This hand lever locks a drone's folding arm open. It turns on a 5 mm shaft between two bars of a link, 24 mm apart. From the shaft, with x toward the hand when shut, a steel cup of 9 mm spherical radius has its bottom at x = -14.4, y = -1.0. The lever must press into it with 1.5 kN and stay shut by itself. Opening swings it 62°. The two bars, each 6 mm wide, end 4.8 mm past the shaft and carry stop faces for both ends of the swing: for shut at y = 2.5, out to x = 11, and for open at x = 0.6, from y = -4.8 to -7.5. Shutting takes about 5.7 N m, and the hand should feel no more than 90 N. A rubber grip is stretched over the free end. It works outdoors in spray and dust, several times a day. Make 120,000 a year.

A ball of 9 mm radius fits the cup and still bears fully if the link leans a little. Its centre lies 5.5 mm from the shaft and 10° past the line of thrust, so the load itself holds the lever shut.

For 5.7 N m at 90 N the hand must pull at 63 mm, so the paddle is 76 mm long with the grip round its end. A small step at 51 mm keeps the grip on. Shoulders 34 mm wide reach over the link's bars and meet their stops. The paddle is 5 mm thick. Just outside the hub it is 16 mm wide and sees 90 x 57 / 67 = 77 MPa, about half of A380's yield.

Die casting gives ball, hub and paddle at once. The thick cam is cored from both sides into three ribs, so that it doesn't shrink hollow. The die's seam runs across the ball just where it bears in the cup, so there it must be ground flush to the 9 mm radius. Apart from that, only the 5.1 mm bore is drilled and reamed.

CAD program (CadQuery, mm):

```python
"""Lock lever. Its cam is crowned to a ball, which slides in the steel cup."""

import math
import cadquery as cq

CAST_DRAFT = 1.5


def polar(radius, angle):
    return radius * math.cos(math.radians(angle)), radius * math.sin(math.radians(angle))


LINK_GAP = 12
CAM_R = 9
CAM_THROW = 5.5
CAM_PAST = 10
LEVER_LENGTH = 76
CAM_AT = polar(CAM_THROW, 180 + CAM_PAST)
SHAFT_D, LEVER_T, LEVER_SHOULDER = 5, 5, 6
GRIP_START, GRIP_BARB = 48, 51


def rect(u0, u1, v0, v1):
    return cq.Sketch().push([((u0 + u1) / 2, (v0 + v1) / 2)]).rect(u1 - u0, v1 - v0).reset()


def lever_paddle():
    # each length runs on into the next, so that the steps between them stay sharp
    half = [
        (LEVER_SHOULDER, 17),
        (14, 17),
        (25, 8),
        (GRIP_START - 4, 13.2),
        (GRIP_BARB + 5, 13.2),
    ]
    corners = [*[(x, -z) for x, z in half], *reversed(half)]
    waist = (
        cq.Sketch()
        .polygon([*corners, corners[0]])
        .vertices(">>X[2]")
        .fillet(6)
        .reset()
        .vertices(">>X[1]")
        .fillet(3)
        .reset()
    )
    shank = rect(0, LEVER_SHOULDER + 6, -8, 8)
    grip = rect(GRIP_BARB, LEVER_LENGTH, -14, 14).vertices(">X").fillet(5).reset()

    shank, waist, grip = [
        cq.Workplane("XZ").placeSketch(s).extrude(LEVER_T / 2, taper=2)
        for s in (shank, waist, grip)
    ]
    return shank.union(waist).union(grip).mirror("XZ", union=True)


envelope = (
    cq.Workplane("XZ")
    .rect(60, 2 * (LINK_GAP - 0.2))
    .extrude(12, taper=CAST_DRAFT)
    .mirror("XZ", union=True)
)

# cored between three ribs
pocket = (
    cq.Sketch()
    .push([(-1.25, -4.6), (-1.25, 4.6)])
    .rect(18.5, 4.4)
    .reset()
    .vertices()
    .fillet(1)
    .reset()
)
cores = (
    cq.Workplane("XZ", origin=(0, 12, 0))
    .placeSketch(pocket)
    .extrude(12 - 3.6, taper=3)
    .mirror("XZ", union=True)
)

lever = (
    cq.Workplane("XY")
    .cylinder(40, 11 / 2)
    .union(cq.Workplane("XY", origin=(*CAM_AT, 0)).cylinder(40, CAM_R - 1.5))
    .union(cq.Workplane("XY", origin=(*CAM_AT, 0)).sphere(CAM_R))
    .intersect(envelope)
    .cut(cores)
    .union(lever_paddle())
    .cut(cq.Workplane("XY").cylinder(2 * LINK_GAP + 3, (SHAFT_D + 0.1) / 2))
)

result = lever
```
